Two upright plates, 75 apart, carry a drone's axle, battery and electronics. Points are (y aft of the axle, z above the floor), in mm.

- Crossbars, M3: (−30.5, 3), (60.5, 3), (±16, 153), (36.5, 45), (36.5, 81).
- Servo: case 40.4 × 20 at (17.9, 136.5), holes 49.5 × 10.
- Battery, through both plates: y −20 to 36, top z 30.
- Sheets, 2 thick: battery deck, 72 wide, centred at z 36; radio deck centred at z 90, 12 mm tabs at y ±13; bulkheads, rear faces from (−33.5, 1), upright, tab 17 up, and from (−42, 53), leaning back 14°, tabs 18 and 78 up.
- Controller 50 × 26 at (−3, 60), shedding 7 W.
- Lead grommets, 20 mm: (0, 108.5), (54.5, 64).
- Cover inside: front y −45 at z 80, −23 at z 157; rear y 73 at z 91, 53 at z 149.
- Landing: 130 N down.
- 40 yearly.

Heat settles the material. The controller lies flat on the plate, and aluminium spreads its 7 W over the whole surface, which a plastic sheet would not. I take 1.5 mm 6061-T6, laser-cut, then tumbled and anodised. Every feature is a through cut, so one outline serves both sides.

An arch 64 mm wide straddles the battery with 4 mm to spare at each end. A slot across its top takes the battery deck, which also keeps the pack off the metal edge. The other sheets lock in by tabs in slots 2.3 mm wide, for 2 mm stock and glue.

The servo drops through its own window, with a small bay at one end for its lead. Four short slots beside the controller take its cable ties. Two rounded openings let air across. The outer corners are rounded to 2.5 mm, and the edge follows the cover's slope.

CAD program (CadQuery, mm):

```python
"""Side plate, drawn flat: the sketch's x runs aft from the axle, and its y runs up, with the floor at 79 (SEAM_Z), not at 0."""

import cadquery as cq

SIDES = (-1, 1)  # fore and aft, or below and above
M3_CLEAR = 3.4
SEAM_Z = 79
STRUT_Y = (-30.5, 60.5)
SERVO_Y = 28
SERVO_Z = 215.5
SERVO_L = 40.4
SERVO_W = 20
SERVO_AX = 10.1
SERVO_PITCH = (49.5, 10)
SERVO_MID = SERVO_Y + SERVO_AX - SERVO_L / 2
SERVO_ENDS = [SERVO_MID + s * SERVO_PITCH[0] / 2 for s in SIDES]
SERVO_HOLES = [(y, SERVO_Z + s * SERVO_PITCH[1] / 2) for y in SERVO_ENDS for s in SIDES]
SHEET = 2
SIDE_T = 1.5
BAR = 6
HEAD_Y = 16
HEAD_Z = 232
TAB, SLOT_W, RELIEF_R = 12, 2.3, 1.6
PACK, PACK_Y, PACK_Z = (105, 56, 35), 8, 74
PAD = (100, 56, 7)
PAD_SQUEEZE = 2
ARCH_ROOM = 4
WING_SEAT = 4
BATTERY_DECK_Z = PACK_Z + PACK[2] + PAD[2] - PAD_SQUEEZE
PACK_FRONT, PACK_REAR = PACK_Y - PACK[1] / 2, PACK_Y + PACK[1] / 2
WING_W = PACK[1] + 2 * (ARCH_ROOM + WING_SEAT)
RADIO_TABS = (-13, 13)
RADIO_DECK_Z = 168
UPPER_FOOT = (-42, 132)
UPPER_LEAN = 14
UPPER_TABS = (18, 78)
LOWER_FOOT = (STRUT_Y[0] - BAR / 2, SEAM_Z + 1)
LOWER_H = BATTERY_DECK_Z - LOWER_FOOT[1]
GROMMET_HOLE = 20
GROMMETS = ((0, 187.5), (54.5, 143))
POWER_Y = 39.5
POWER_Z = 92
POWER_ROWS = (32, 68)
ESC = (11, 50, 26)
ESC_Y = -3
ESC_Z = 139
ESC_TIE_Y = 14
BARS = ([(y, SEAM_Z + BAR / 2, 0) for y in STRUT_Y] + [(s * HEAD_Y, HEAD_Z, 0) for s in SIDES]
        + [(POWER_Y - BAR / 2, POWER_Z + v, 90) for v in POWER_ROWS])  # y, z, turn
ESC_TIES = [ESC_Y + s * ESC_TIE_Y for s in SIDES]


def rounded_block(y, z, width, height, radius):
    return (cq.Workplane("XY", origin=(y, z, 0)).rect(width, height).extrude(SIDE_T)
            .edges("|Z").fillet(radius))


def side_plate(thickness):
    arch, front, rear = BATTERY_DECK_Z + SHEET / 2, PACK_FRONT - ARCH_ROOM, PACK_REAR + ARCH_ROOM
    plate = (
        cq.Workplane("XY")
        .polyline([(-46, SEAM_Z), (front, SEAM_Z), (front, arch), (rear, arch), (rear, SEAM_Z), (74, SEAM_Z), (74, 130), (68, 170), (51, 228),
                   (24, HEAD_Z + 4), (-20, HEAD_Z + 4), (-40, 160), (-47.5, 129)])
        .close()
        .extrude(thickness)
        .edges("|Z").fillet(2.5)
    )
    # the battery deck runs through the top of the arch, and keeps the pack off its edge
    plate = plate.pushPoints([(PACK_Y, arch)]).slot2D(WING_W + SLOT_W, SLOT_W).cutBlind(thickness)
    for y, z, size in ((57, 102, (18, 22)), (34, 187, (32, 22))):  # ways for air
        plate = plate.cut(rounded_block(y, z, *size, 6))
    plate = plate.pushPoints(GROMMETS).circle(GROMMET_HOLE / 2).cutBlind(thickness)
    plate = plate.cut(rounded_block(SERVO_MID, SERVO_Z, SERVO_L + 0.6, SERVO_W + 0.6, RELIEF_R))
    plate = plate.cut(rounded_block(SERVO_MID + SERVO_L / 2, SERVO_Z, 4.6, 5, RELIEF_R))  # lets the servo's lead through
    plate = (
        plate.pushPoints([(y, RADIO_DECK_Z + SHEET / 2) for y in RADIO_TABS])
        .slot2D(TAB + SLOT_W, SLOT_W)
        .cutBlind(thickness)
    )
    for foot, lean, tabs in ((UPPER_FOOT, UPPER_LEAN, UPPER_TABS), (LOWER_FOOT, 0, [LOWER_H / 2])):
        wall = cq.Location(cq.Vector(*foot, 0), cq.Vector(0, 0, 1), 90 - lean)
        spots = [(wall * cq.Location(cq.Vector(up, SHEET / 2, 0))).toTuple()[0] for up in tabs]
        plate = plate.pushPoints(spots).slot2D(TAB + SLOT_W, SLOT_W, 90 - lean).cutBlind(thickness)
    return (
        plate.pushPoints([(y, ESC_Z + s * (ESC[2] + SLOT_W) / 2) for y in ESC_TIES for s in SIDES])
        .slot2D(4 + SLOT_W, SLOT_W)
        .cutBlind(thickness)
        .pushPoints([(y, z) for y, z, _ in BARS] + SERVO_HOLES)
        .circle(M3_CLEAR / 2)
        .cutBlind(thickness)
    )


result = side_plate(SIDE_T)
```
